This frame carries a robot vacuum cleaner's sprung left wheel arm and goes into the chassis from below as a replaceable module. 300,000 a year; dust and hair.

x outward, y rearward from the body's centre, z up from the floor:

- Chassis underside z 20. The well above spans y −78.6 to 41.6, from x 80 (108 behind y −39) to radius 155; roof z 62.5 inside x 108, 67 outside. A cover lies at z 12.5.
- ST2.9 screw points: (75, −72), (141, 46), (132, −83). The last is in a pocket of the underside, with its roof at z 23 and 0.4 mm of room round the ear.
- Arm pivot: y −69.5, z 25.5; tube x 104 to 131.6 on a 3 mm knurled pin. The arm's nose swings over the outer wall there. With the wheel up, the arm's motor sleeve, 32 across, lies at y −59.7, z 41.5, from x 110 to 131.6, and a 5 mm boss on its cover at y −44.8, z 40 reaches out to x 144.9. The cover's round end, 7.2 in radius about that boss, reaches x 143.3.
- Tyre: 72 across, x 111 to 129, axle y −3, z 36; drops 25.5°.
- Spring hook: (134.3, 38.2), z 64, pulling forward 15 N.
- Arm's drop stop: a horn, 1.6 radius, at y 23, z 21.2, x 137 to 144.7; about 3 N.
- Limit switch beside it, fixed at x 145.4.
- Plug flange: (148.8, 0), z 50, screws 22 apart along y.

The spring pulls front and rear of the frame together, while the tyre needs an open bottom and the arm's nose needs the outer wall cut down to z 22.7. So the ABS frame is closed by other means. A tie beside the tyre, 3.6 mm wide and 4.3 mm deep, joins front and rear under the chassis. A keel adds 2.7 mm of depth below the outer wall from y −67 to −25.

The pivot pin is pressed into two lugs, 3.6 mm thick, with 0.2 mm beside the arm's tube at each end. The outer lug is braced to the front wall, and the third screw sits close to it. A 6 mm hole in the inner wall lets a punch drive the pin out for repair.

The spring's post has a rib to the side wall. The ledge for the horn is 4 mm thick. Walls are 2.5 mm at the foot and 1.6 mm at the top, and stand 0.5 mm clear of the well.

Both walls are relieved by 0.4 mm on the inside from z 33 up, the front one from x 109 to 132 and the outer one from y −52 to −40, to make room for the arm when the wheel is up. Without this, its motor sleeve would clear the front wall by only 0.1 mm, and the boss on its cover would have 0.1 mm to the outer wall, less than the arm's 0.2 mm of end play, so it would rub. The cover's round end would have 0.3 mm to the same wall at y −51, of which the end play would leave 0.1 mm. With it, the sleeve and the boss have 0.5 mm and the round end 0.7 mm; the end play leaves the boss 0.3 mm and the round end 0.5 mm. The relieved walls are 1.2 mm thick at their tops.

It is injection-moulded. Core pins form the pivot holes and spring eye, and a side core the switch's bosses.

The model, in CadQuery:

```python
"""Left wheel housing."""

import math
import cadquery as cq

SIDES = (1, -1)  # left, right
DRAFT = 0.6
WALL = 2.5
THIN = 1.8
SMALL_PILOT = 1.75
SMALL_BOSS = 5
LARGE_CLEAR = 3.2
TINY_PILOT = 1.28
TINY_BOSS = 4
LEAD_IN = 0.4
BODY_R = 165
FLOOR_Z = 20
HEAD_WELL_X = 105.6
HEAD_WELL_Y = -36.5
WELL_X, WELL_FRONT, WELL_REAR, WELL_R = 80, -78.6, 41.6, 155.3
CONNECTOR = (148.8, 0)
CONNECTOR_PITCH = 22
CONNECTOR_Z = 50
PIVOT_SEAT = 2.97
TRACK = 240
TYRE_W = 18
PIVOT = (-69.5, 25.5)
ARM_X = 129.8
ARM_FLOOR = 131.6
ARM_STEP = 138.7
PIVOT_X = 104
SPRING_X = 134.3
SPRING_Z = 64
SPRING_TO = 36
WHEEL_SCREWS, HOUSING_Z, HOUSING_TOP, KEEL_Z, TIE_Z = [(75, -72), (141, 46)], 17.3, 61.5, 14.6, 13
LUG_SCREW, LUG_EAR_D, LUG_SEAT_Z, LUG_EAR_TOP = (132, -83), 9, 19.7, 23  # holds the outer pivot lug, which a load on top presses down
SWITCH_AT, SWITCH_X, SWITCH_TILT, SWITCH_PRESS = (32.4, 24.2), 139.6, 6, 23  # it trips at 11 degrees and bottoms at 33


def polar(r, angle, centre=(0, 0)):
    return centre[0] + r * math.cos(math.radians(angle)), centre[1] + r * math.sin(math.radians(angle))


def block(x0, x1, y0, y1, z0, z1, lean=DRAFT):
    """A rectangle at z0, extruded to z1 and narrowing toward it."""
    return (
        cq.Workplane("XY", origin=((x0 + x1) / 2, (y0 + y1) / 2, z0))
        .rect(x1 - x0, y1 - y0)
        .extrude(z1 - z0, taper=lean)
    )


def discs(points, d, z0, z1, lean=0, on="XY"):
    """Round bosses or cored holes, d across at z0."""
    return cq.Workplane(on).workplane(offset=z0).pushPoints(points).circle(d / 2).extrude(z1 - z0, taper=lean)


TYRE_X = (TRACK - TYRE_W) / 2
EYE_D = 1.6
POST_EYE = (SPRING_TO + 2.2, SPRING_Z)
LUG_T = 3.6
LUG_X = (PIVOT_X - 3.8, ARM_FLOOR + 0.2)
PUNCH_D = 6
PIVOT_HEAD_X = LUG_X[1] + LUG_T
CONNECTOR_SCREWS = [(CONNECTOR[0], CONNECTOR[1] + way * CONNECTOR_PITCH / 2) for way in SIDES]
SWITCH_HINGE = (-5.4, 5.3)
SWITCH_LEVER = 10.8
SWITCH_LIFT = 35
SWITCH_T = 5.8


def on_switch(point):
    """A point of the wheel-drop switch in the side view: it stands on end, with its lever toward the front."""
    return polar(point[1], 180 - SWITCH_TILT, polar(point[0], -90 - SWITCH_TILT, SWITCH_AT))


SWITCH_SCREWS = [on_switch((side * 3.25, 0)) for side in SIDES]
HORN_R = 1.6
PRESSED = SWITCH_LIFT - SWITCH_PRESS
HORN_DOWN = on_switch(polar(HORN_R + 0.15, 90 + PRESSED, polar(SWITCH_LEVER - 0.9, PRESSED, SWITCH_HINGE)))


def wheel_well(inset, z0, z1):
    """A drafted solid on the wheel well's plan, set in from the housing's outside."""
    inset += 0.5
    front = WELL_FRONT + inset
    return (
        block(WELL_X + inset, BODY_R, front, HEAD_WELL_Y - WALL - inset, z0, z1)
        .union(block(HEAD_WELL_X + WALL + inset, BODY_R, front, WELL_REAR - inset, z0, z1))
        .intersect(discs([(0, 0)], 2 * (WELL_R - inset), z0, z1, DRAFT))
    )


def make_left_wheel_housing():
    floor_top = HOUSING_Z + 2
    y, z = PIVOT
    wall, seat, (horn_y, horn_z) = WELL_R - 4.4, SWITCH_X + SWITCH_T, HORN_DOWN

    # the walls thin toward the top, so the room inside them is widest there
    rise = (HOUSING_TOP - HOUSING_Z) * math.tan(math.radians(DRAFT))
    open_side = block(
        WELL_X + 2.7 - rise, TYRE_X + 1 + rise, -44 - rise, WELL_REAR - 2.7 + rise, HOUSING_TOP, HOUSING_Z
    )
    housing = (
        wheel_well(0, HOUSING_Z, HOUSING_TOP)
        .cut(wheel_well(WALL - rise, HOUSING_TOP, HOUSING_Z))
        .cut(open_side)
    )

    for front, rear, top in ((y - 4.5, y + 9, z - 2.8), (y + 8, y + 18.5, z + 4.5)):  # the outer wall steps down under the arm's nose and the pivot's head
        housing = housing.cut(block(ARM_FLOOR, BODY_R, front, rear, HOUSING_TOP, top))

    # room for the raised arm's motor sleeve, and for its cover
    relief = 0.5 + WALL - 0.86  # 0.4 into the wall, whose draft takes the other 0.46 at the top
    housing = housing.cut(block(109, ARM_FLOOR + 0.6, WELL_FRONT + relief, -74.5, HOUSING_TOP, 33))
    housing = housing.cut(
        block(SPRING_X, BODY_R, -52, -40, HOUSING_TOP, 33)
        .intersect(discs([(0, 0)], 2 * (WELL_R - relief), HOUSING_TOP, 33, DRAFT))
    )

    # a keel keeps its depth there
    keel = (
        cq.Workplane("XY", origin=(0, 0, HOUSING_Z))
        .circle(WELL_R - 0.6)
        .circle(WELL_R - 0.4 - WALL)
        .extrude(KEEL_Z - HOUSING_Z)
        .intersect(block(SPRING_X, BODY_R, y + 2, -25, HOUSING_Z, KEEL_Z, 0))
    )
    housing = housing.union(keel)

    # closes the frame beside the tyre, against the spring's pull
    tie = block(HEAD_WELL_X, TYRE_X - 1.8, -54, WELL_REAR - 0.6, HOUSING_Z, TIE_Z).union(
        block(HEAD_WELL_X, TYRE_X + 6, WELL_REAR - 2.9, WELL_REAR - 0.6, HOUSING_Z, TIE_Z)
    )
    housing = housing.union(tie)

    floor = (
        block(WELL_X + 1, BODY_R, WELL_FRONT + 1, -45.5, HOUSING_Z, floor_top, 0)
        .intersect(discs([(0, 0)], 2 * (WELL_R - 1), HOUSING_Z, floor_top))
        .cut(block(ARM_X - 0.5, ARM_STEP + 0.7, -58, -45, HOUSING_Z, floor_top, 0))
    )
    housing = housing.union(floor)

    # the pivot's lugs, trimmed to their side view
    lug = (
        cq.Workplane("YZ")
        .moveTo(WELL_FRONT + 1.5, HOUSING_Z)
        .lineTo(y + 4.3, HOUSING_Z)
        .lineTo(y + 4, z)
        .threePointArc(polar(4, 45, PIVOT), (y, z + 4))
        .lineTo(WELL_FRONT + 1.5, z + 4)
        .close()
        .extrude(BODY_R)
    )
    for x in LUG_X:
        housing = housing.union(
            block(x, x + LUG_T, WELL_FRONT + 1, y + 5, HOUSING_Z, z + 5)
            .intersect(discs([(0, 0)], 2 * (WELL_R - 0.8), HOUSING_Z, z + 5, DRAFT))
            .intersect(lug)
        )
    housing = housing.union(block(LUG_X[1] + 0.1, LUG_X[1] + 2, WELL_FRONT + 1, y - 5.2, HOUSING_Z, z + 14))  # braces the outer lug on the front wall
    housing = housing.cut(discs([PIVOT], PIVOT_SEAT, LUG_X[0] - 1, BODY_R, on="YZ"))
    housing = housing.cut(
        discs([PIVOT], PIVOT_SEAT + 2 * LEAD_IN, PIVOT_HEAD_X, PIVOT_HEAD_X - 2.2 * LEAD_IN, 30, "YZ")
    )
    housing = housing.cut(discs([PIVOT], PUNCH_D, WELL_X, WELL_X + 4, on="YZ"))  # lets a punch drive the pivot pin out

    housing = housing.union(
        block(SPRING_X - 2, SPRING_X + 2, SPRING_TO - 0.5, WELL_REAR - 1, HOUSING_Z, SPRING_Z + 2.3)
    )  # the spring's post
    housing = housing.cut(discs([POST_EYE], EYE_D, SPRING_X - 3, SPRING_X + 3, on="YZ"))
    housing = housing.union(
        block(SPRING_X, wall - 2.6, WELL_REAR - 4.1, WELL_REAR - 1, HOUSING_Z, HOUSING_TOP)
    )  # leads the spring's pull into the side wall

    housing = housing.union(
        block(SWITCH_X - 0.5, wall + 1, horn_y - 1.9, horn_y + 2.1, HOUSING_Z - THIN, horn_z - HORN_R, 0)
    )  # the ledge that stops the arm's drop
    housing = housing.union(block(seat, wall + 0.6, horn_y - 1, horn_y + 1, HOUSING_Z, SWITCH_AT[1] + 6))
    housing = housing.union(discs(SWITCH_SCREWS, TINY_BOSS, wall - 0.7, seat, DRAFT, "YZ"))
    housing = housing.cut(discs(SWITCH_SCREWS, TINY_PILOT, seat, wall - 1, on="YZ"))

    for p in CONNECTOR_SCREWS:
        housing = housing.union(
            discs([p], SMALL_BOSS + 0.7, HOUSING_Z, CONNECTOR_Z, DRAFT)
            .union(block(p[0], WELL_R - 1.8, p[1] - 1, p[1] + 1, HOUSING_Z, CONNECTOR_Z))
        )
    housing = housing.cut(discs(CONNECTOR_SCREWS, SMALL_PILOT, CONNECTOR_Z, CONNECTOR_Z - 6, 0.55))

    # screw ears, each reaching into the wall
    ear_r = 7.4 / 2
    for screw, toward, reach in (
        (WHEEL_SCREWS[0], (1, 0, 0), WELL_X + 1.5 - WHEEL_SCREWS[0][0]),
        (WHEEL_SCREWS[1], (0, -1, 0), WHEEL_SCREWS[1][1] - WELL_REAR + 1.5),
    ):
        housing = housing.union(
            cq.Workplane(cq.Plane(origin=(*screw, HOUSING_Z), xDir=toward, normal=(0, 0, 1)))
            .moveTo(reach, -ear_r)
            .lineTo(0, -ear_r)
            .threePointArc((-ear_r, 0), (0, ear_r))
            .lineTo(reach, ear_r)
            .close()
            .extrude(FLOOR_Z - HOUSING_Z)
        )

    root = (LUG_SCREW[0] - 3, WELL_FRONT + 2)
    length = math.dist(LUG_SCREW, root) + LUG_EAR_D
    angle = math.degrees(math.atan2(root[1] - LUG_SCREW[1], root[0] - LUG_SCREW[0]))
    height = LUG_EAR_TOP - HOUSING_Z
    slim = 2 * height * math.tan(math.radians(DRAFT))
    lug_ear = (
        cq.Workplane("XY", origin=((LUG_SCREW[0] + root[0]) / 2, (LUG_SCREW[1] + root[1]) / 2, HOUSING_Z))
        .slot2D(length, LUG_EAR_D, angle)
        .workplane(offset=height)
        .slot2D(length - slim, LUG_EAR_D - slim, angle)
        .loft(ruled=True)
        .cut(block(root[0] - 10, root[0] + 10, root[1], root[1] + 10, HOUSING_Z, LUG_EAR_TOP, 0))
    )
    housing = housing.union(lug_ear)
    housing = housing.cut(discs([*WHEEL_SCREWS, LUG_SCREW], LARGE_CLEAR, HOUSING_Z, LUG_EAR_TOP, 0.55))
    return housing.cut(discs([LUG_SCREW], 6, HOUSING_Z, LUG_SEAT_Z))  # sinks the screw's head flush


result = make_left_wheel_housing()
```
